A toy spider needs a glossy abdomen that closes the top of its body over the gear case. Heights are from the floor, and x runs forward from midway between the axles.
- It rests on a ledge 30 high, round a lip that stands 1 mm above the ledge and is 29.1 mm wide at its widest.
- Its front end enters a notch in the head that narrows forward and ends at x = 15.45.
- It is fixed from below at x = -15.2, 10.8 to either side, in sockets 4.45 wide whose floors are 24 high.
- The gear case beneath is 12.3 wide and reaches 41 high near x = -14.5.
- The whole toy may be 47 high.
- A child's palm presses on it with 70 N.
- It is the piece that buyers see first, and it will be sold in several colours, 200,000 a year in all.

Gloss without paint means a polished cavity, and ABS takes that surface well. The moulding parts flat along its bottom edge, and the gate sits on the neck, where the head hides it.

The section is a pointed arch with its crown about 45 mm above the floor, which leaves room over the gear case. Under a palm an arch works largely in compression, so a wall of 0.95 mm is my starting point; the 70 N is to be tested on mouldings.

Two bosses hang from the shell into the sockets. They are 4.2 mm across at the foot, with 1.6 mm pilots for 2 mm tapping screws driven from below, so no screw shows from above. Sideways knocks go to the bosses, which have about 0.1 mm of play in their sockets; the lip stands over half a millimetre inside the shell, and is only a stop behind them. Three raised bands, 2.3 mm wide with a narrower crest, cross the back, with smaller pads and rungs toward the neck.

The model, in CadQuery:

```python
"""Abdomen."""

import cadquery as cq
from math import atan, cos, pi, radians, sin, tan

DRAFT = 0.7
WALL = 0.95
PILOT_D = 1.6
BOSS_D = 4.2
SPIGOT = 1
REAR_TOWER = (-15.2, 10.8, 25)
SEAM_Z = 30
NECK = [(15.3, 4.4), (11.5, 6.8), (9.8, 9), (8.6, 12), (8, 22), (-45, 22)]
EGG_Z, EGG_FULLNESS = 28.5, 1.4  # the section is a pointed arch: 1 would be a gable, 2 an ellipse
EGG = [(-36, 2.4, 30.9), (-34.6, 5, 33.2), (-32, 8.2, 36), (-28, 11.6, 39), (-23, 14.5, 41.6), (-17, 16.4, 43.6), (-11, 16.9, 44.5), (-5, 16.4, 44.4), (0, 15.3, 43.1), (4, 13.4, 41.2), (8, 10.8, 38.3), (12, 8.5, 35.1), (17, 6.2, 31.7)]  # x, half width, top
BANDS = [
    [(-5.5, 0), (-4.6, 7.3), (-1.2, 11), (-1.2, 14), (-1.8, 19)],
    [(-15, 0), (-14, 8.4), (-10.8, 12.9), (-10.9, 15.2), (-11.4, 19)],
    [(-25.5, 0), (-24, 8.3), (-20.7, 12.8), (-20.2, 18)],
]
BAND_W, BAND_RISE, CREST_W, CREST_RISE = 2.3, 0.5, 1.3, 0.85
PANEL = [(-3.9, 7.8), (3.2, 7.2), (8.7, 5.7), (10.3, 6), (9.6, 12), (3, 19), (-1.5, 19), (-1.1, 11.2)]
PANEL_RISE = 0.4
BORDER = [(-4.1, 7.3), (3.1, 6.7), (8.6, 5.2), (10.6, 5.5), (10.3, 6.5), (8.8, 6.3), (3.3, 7.8), (-3.6, 8.4)]
BORDER_RISE = 0.7
SPINE = [(5.8, 5.3), (1, 6), (-4.9, 6.6)]
SPINE_RISE = 0.3
GILL = [(-8.9, 13.1), (-8.5, 19), (-9.6, 19), (-9.3, 13.1)]
RAIL_Y = 2.4
RAIL = [(6, 1.1, 37.2, 0.85, 38.9, 39), (7, 1.1, 36.9, 0.8, 39.7, 39.8), (9.5, 1.1, 35.2, 0.8, 38, 38.1), (12, 1.1, 33.2, 0.8, 35.9, 36), (14.4, 1.1, 31.4, 0.8, 33.6, 33.7), (15.1, 1.1, 31, 0.85, 31.9, 32)]
RUNG_X, RUNG_RISE = (9.2, 13.1), 0.35
SIDE_RUNGS, SIDE_RUNG_Y, SIDE_RUNG_W = [(6.7, 9), (9.9, 13.1)], 3.8, 1.8
PADS = [
    [(-4.4, 6, 40, 5.3, 41.7, 44.8), (-3.3, 6.1, 39.8, 5.1, 42.7, 45.4), (-0.4, 5.8, 39.2, 4.8, 42, 44.4), (0.7, 5.5, 38.8, 4.9, 40.1, 42.7)],
    [(0.9, 5.6, 38.4, 5, 40, 42.6), (1.8, 5.7, 38, 5.1, 41.1, 43.6), (5, 5.1, 36.5, 4.3, 39.9, 42), (6.4, 4.7, 36, 4.1, 37.2, 39.2)],
]
FAR = 150


def slope(angle):
    return tan(radians(angle))


def both(half):
    """A whole outline from its left half, which runs from front to rear."""
    return half + [(x, -y) for x, y in reversed(half) if y]


def grown(outline, by):
    """An anticlockwise outline, moved outward."""
    moved = []
    for a, b, c in zip(outline[-1:] + outline, outline, outline[1:] + outline[:1]):
        u, v = (cq.Vector(b) - cq.Vector(a)).normalized(), (cq.Vector(c) - cq.Vector(b)).normalized()
        step = (u + v) * (by / (1 + u.dot(v)))
        moved.append((b[0] + step.y, b[1] - step.x))
    return moved


def loop(outline, z, smooth=False):
    points = [cq.Vector(x, y, z) for x, y in outline]
    if smooth:
        return cq.Wire.assembleEdges([cq.Edge.makeSpline(points, periodic=True, parameters=list(range(len(points) + 1)))])
    return cq.Wire.makePolygon(points, close=True)


def faceted(sections):
    """A ruled loft through polygons, whose flat sides are true planes."""
    sections = [[cq.Vector(point) for point in points] for points in sections]
    faces = [cq.Face.makeFromWires(cq.Wire.makePolygon(sections[k], close=True)) for k in (0, -1)]
    for near, far in zip(sections, sections[1:]):
        for a, b, c, d in zip(near, near[1:] + near[:1], far[1:] + far[:1], far):
            twist = (b - a).cross(c - a).normalized().dot(d - a)
            if abs(twist) < 1e-9:
                faces.append(cq.Face.makeFromWires(cq.Wire.makePolygon([a, b, c, d], close=True)))
            else:
                faces.append(cq.Face.makeRuledSurface(cq.Edge.makeLine(a, b), cq.Edge.makeLine(d, c)))
    return cq.Solid.makeSolid(cq.Shell.makeShell(faces)).fix()


def drafted(outline, z0, z1, angle=DRAFT):
    """A block on the outline at z0, which narrows on its way to z1."""
    return cq.Solid.makeLoft([loop(outline, z0), loop(grown(outline, -abs(z1 - z0) * slope(angle)), z1)], True)


def peg(d, z0, z1, at=(0, 0), angle=DRAFT):
    """A round boss or core pin of diameter d at z0, which narrows on its way to z1."""
    height = abs(z1 - z0)
    return cq.Solid.makeCone(d / 2, d / 2 - height * slope(angle), height, cq.Vector(*at, z0), cq.Vector(0, 0, z1 - z0))


def lead_in(d, z, way, at=(0, 0), size=0.3):
    """The chamfer at the mouth of a hole that runs from z that way."""
    return peg(d + 2 * size, z, z + way * (size + 0.05), at, 45)


def above(z):
    return cq.Solid.makeBox(2 * FAR, 2 * FAR, FAR, cq.Vector(-FAR, -FAR, z))


def pair(shape):
    return [shape, shape.mirror("XZ")]


def group(shapes):
    return cq.Workplane().newObject(shapes)


def ridge(rows):
    """A gabled pad that is curved along x between its two bevelled ends."""
    sections = [[(x, -foot, low), (x, foot, low), (x, edge, high), (x, 0, middle), (x, -edge, high)] for x, foot, low, edge, high, middle in rows]
    middle_part = cq.Solid.makeLoft([cq.Wire.makePolygon([cq.Vector(p) for p in points], close=True) for points in sections[1:-1]])
    return middle_part.fuse(faceted(sections[:2]), faceted(sections[-2:])).clean()


def screw_boss(x, y, tower_z, cored_to):
    """A boss that hangs from the shell and stands in a socket, whose mouth is at tower_z and whose floor is SPIGOT lower."""
    foot = tower_z - SPIGOT
    boss = peg(BOSS_D, foot, cored_to + 7, (x, y), -0.5)
    return boss.cut(peg(PILOT_D, foot, cored_to, (x, y), 0.5), lead_in(PILOT_D, foot, 1, (x, y)))


def egg(by=0.0):
    sections = []
    for before, (x, half, top), after in zip(EGG[:1] + EGG, EGG, EGG[1:] + EGG[-1:]):
        rise = atan((after[2] - before[2]) / (after[0] - before[0]))
        arch = []
        for k in range(16):
            a = k * pi / 8
            reach = (abs(sin(a)) ** EGG_FULLNESS + abs(cos(a)) ** EGG_FULLNESS) ** (-1 / EGG_FULLNESS)
            arch.append((half * reach * sin(a), (EGG_Z - top) * reach * cos(a)))
        plane = cq.Plane((x - by * sin(rise), 0, EGG_Z), (0, 1, 0), (1, 0, 0))
        sections.append(loop(grown(arch, by * cos(rise)), 0, True).moved(cq.Location(plane)))
    return cq.Solid.makeLoft(sections)


def relief(outline, rise):
    """A patch of the cover, outlined from above, that stands proud of it."""
    return egg(rise).intersect(drafted(outline, SEAM_Z - 1, 48, 0.8))


def band(line, width):
    path = [(x, -y) for x, y in reversed(line[1:])] + line
    return [(x + width / 2, y) for x, y in path] + [(x - width / 2, y) for x, y in reversed(path)]


def strip(xs, y, width):
    return [(xs[0], y - width / 2), (xs[1], y - width / 2), (xs[1], y + width / 2), (xs[0], y + width / 2)]


def cover_skin():
    skin = (
        cq.Workplane(obj=egg())
        .union(group([relief(both(SPINE), SPINE_RISE)]))
        .union(group(pair(relief(PANEL, PANEL_RISE)) + pair(relief(GILL, PANEL_RISE))))
        .union(group(pair(relief(BORDER, BORDER_RISE))))
    )
    for width, rise in ((BAND_W, BAND_RISE), (CREST_W, CREST_RISE)):
        skin = skin.union(group([relief(band(line, width), rise) for line in BANDS]))
    return (
        skin.union(group([rung for xs in SIDE_RUNGS for rung in pair(relief(strip(xs, SIDE_RUNG_Y, SIDE_RUNG_W), RUNG_RISE))]))
        .union(group([relief(strip(RUNG_X, 0, 2 * RAIL_Y), RUNG_RISE)]))
        .union(group(pair(ridge(RAIL).moved(cq.Location((0, RAIL_Y, 0))))))
        .union(group([ridge(rows) for rows in PADS]))
        .intersect(drafted(both(NECK), SEAM_Z, 50))
    )


def cover_room():
    return cq.Workplane(obj=egg(-WALL)).intersect(drafted(grown(both(NECK), -WALL), SEAM_Z - 1, 50))


def cover_bosses():
    return group(pair(screw_boss(*REAR_TOWER, 35.5).cut(above(SEAM_Z + 2).cut(egg(-WALL / 2)))))


result = cover_skin().cut(cover_room()).union(cover_bosses())
```
